- Fixes the carriage of a small linear rail to a post. The rail moves through it and carries a dosing head.
- Datum: the post's front face, on its centre line, at the rail's height.
- The post is 20 mm wide aluminium profile with a 6 mm slot. A 4 mm dowel stands 5 mm out of it, 26 mm below the datum.
- The carriage is 20 mm high as mounted, with a body 29.9 mm long. Its back lies in a vertical plane 8 mm right of the centre line, and its middle is 21 mm in front of the post. It has four M3 threads, 16 mm apart along the rail and 15 mm in height.
- From 26 to 100 mm below the datum, moving parts pass 23 mm in front of the post.
- Loads: a hand knocks the head with 50 N, downward 185 mm or sideways 190 mm in front of the carriage's middle.
- The rail must be level without adjustment. Five a year.

The head hangs far forward, so this piece must hold angle as well as weight. A block 20 mm deep and 58 mm high sits on the post with two M5 screws. A key in the slot squares it and the dowel sets its height. It clears the moving parts by 3 mm.

From the block a boom, 7.5 mm thick and 26 mm high, reaches forward behind the carriage. The carriage rests on a lower ledge, which levels it; an upper ledge leaves 0.3 mm of play.

A sideways knock acts 190 + 8 = 198 mm in front of the rear screw pair, which gives 50 x 198 / 16 = 619 N on the front screw pair. These stand 9 mm beyond the block: 619 x 9 / 244 = 23 MPa in the boom, without counting the rib behind it.

It is printed in PETG with the carriage's seat upward, so that the layers run along the boom. The screw heads' ways are eight-sided because they print lying.

CAD program (CadQuery, mm):

```python
"""Slide bracket. A deep block with a boom, whose two ledges level the carriage. Origin: the middle post's front face, at the rail's height."""

import math

import cadquery as cq

SIDES = (-1, 1)
CLEAR = {3: 3.4, 4: 4.5, 5: 5.5}  # clearance holes, ISO 273 medium
LEAD_IN = 0.5
CELL = 20
BOLTED_T, HEAD_WAY, KEY_W, KEY_H = 7, 10.5, 6, 1.3  # printed walls that an M5x12 holds to a profile, and their keys
LINE_X = 6  # the head hangs beside the middle post
MID_X = -LINE_X
DOWEL_D = 4
POST_Y = 245
POST_FACE = POST_Y - CELL / 2
POST_PIN_Z, POST_PIN_PROUD = 209, 5  # a dowel through the post sets the bracket's height
RAILS = {12: dict(w=12, h=8, pitch=25, sink=4.5, top=13, gap=3, wide=27, long=34.7, block=21.7, holes=(15, 20), deep=3.5),
         9: dict(w=9, h=6.5, pitch=20, sink=3.5, top=10, gap=2, wide=20, long=39.9, block=29.9, holes=(16, 15), deep=3)}  # MGN12C, MGN9H
VALVE_D = 22
ARM_X = VALVE_D / 2
Y_RAIL_Z = 235
Y_RAIL_SINK = 1
Y_CARRIAGE_Y = 214
Y_RAIL_X = ARM_X + Y_RAIL_SINK
SLIDE_BOLT_Z = (198, 216)
BOOM_T = 7.5
BOOM_H = 26
LEDGE_H, LEDGE_PLAY = 2.5, 0.3  # the carriage lies on the boom's lower ledge, with this play to the upper one
SLIDE_BLOCK_D = 20
RIB_T = 5


def block(xs, ys, zs):
    size = [abs(b - a) for a, b in (xs, ys, zs)]
    return cq.Workplane("XY").box(*size).translate((sum(xs) / 2, sum(ys) / 2, sum(zs) / 2))


def about(size, middle=0):
    return middle - size / 2, middle + size / 2


def grid(across, along, x=0, y=0):
    return [(x + i * across / 2, y + j * along / 2) for i in SIDES for j in SIDES]


def slot_key(length):
    """A key with sloping flanks that locates and clocks a piece in a profile's slot."""
    return (
        cq.Workplane("XY")
        .polyline([(-KEY_W / 2, 0), (KEY_W / 2, 0), (KEY_W / 2 - KEY_H, KEY_H), (KEY_H - KEY_W / 2, KEY_H)])
        .close()
        .extrude(length / 2, both=True)
    )


face, reach = Y_RAIL_X - RAILS[9]["top"] - MID_X, Y_CARRIAGE_Y - POST_FACE - RAILS[9]["block"] / 2
bolts = [z - Y_RAIL_Z for z in SLIDE_BOLT_Z]
screws = grid(*RAILS[9]["holes"], Y_CARRIAGE_Y - POST_FACE)

ledge_bottom = -RAILS[9]["wide"] / 2
ledges = (
    block((face, face + LEDGE_H), (reach, 0), about(BOOM_H))
    .cut(block((face, face + LEDGE_H), (reach, 0), (ledge_bottom, ledge_bottom + RAILS[9]["wide"] + LEDGE_PLAY)))
    .edges("|Y and >X")
    .chamfer(LEAD_IN)
)

rib = (
    cq.Workplane("XY")
    .polyline([(-CELL / 2, -SLIDE_BLOCK_D), (face - BOOM_T, reach), (face - BOOM_T, -SLIDE_BLOCK_D)])
    .close()
    .extrude(RIB_T / 2, both=True)
)

bracket = (
    block((-CELL / 2, face), (-SLIDE_BLOCK_D, 0), (bolts[0] - 8, BOOM_H / 2))
    .union(slot_key(BOOM_H))
    .union(block((face - BOOM_T, face), (reach, 0), about(BOOM_H)))
    .union(ledges)
    .union(rib)
)

# holes from the post's side; this plane's x runs up
bracket = (
    bracket.copyWorkplane(cq.Workplane("ZX"))
    .pushPoints([(z, 0) for z in bolts])
    .hole(CLEAR[5], BOLTED_T)
)

# ways for the screws' heads, eight-sided, so that they print lying
head_ways = (
    cq.Sketch()
    .push([(0, z) for z in bolts])
    .regularPolygon(HEAD_WAY / 2 / math.cos(math.pi / 8), 8, 22.5)
)
bracket = (
    bracket.copyWorkplane(cq.Workplane("XZ").workplane(offset=BOLTED_T))
    .placeSketch(head_ways)
    .cutBlind(SLIDE_BLOCK_D - BOLTED_T)
)

bracket = (
    bracket.copyWorkplane(cq.Workplane("ZX"))
    .pushPoints([(POST_PIN_Z - Y_RAIL_Z, 0)])
    .cskHole(DOWEL_D + 0.1, DOWEL_D + 0.1 + 2 * LEAD_IN, 90, depth=POST_PIN_PROUD + 0.5)
)

bracket = (
    bracket.copyWorkplane(cq.Workplane("YZ", origin=(face, 0, 0)))
    .pushPoints(screws)
    .hole(CLEAR[3], BOOM_T)
    .copyWorkplane(cq.Workplane("YZ", origin=(face - BOOM_T, 0, 0)))
    .pushPoints(screws)
    .hole(6.2, CELL)
)

result = bracket
```
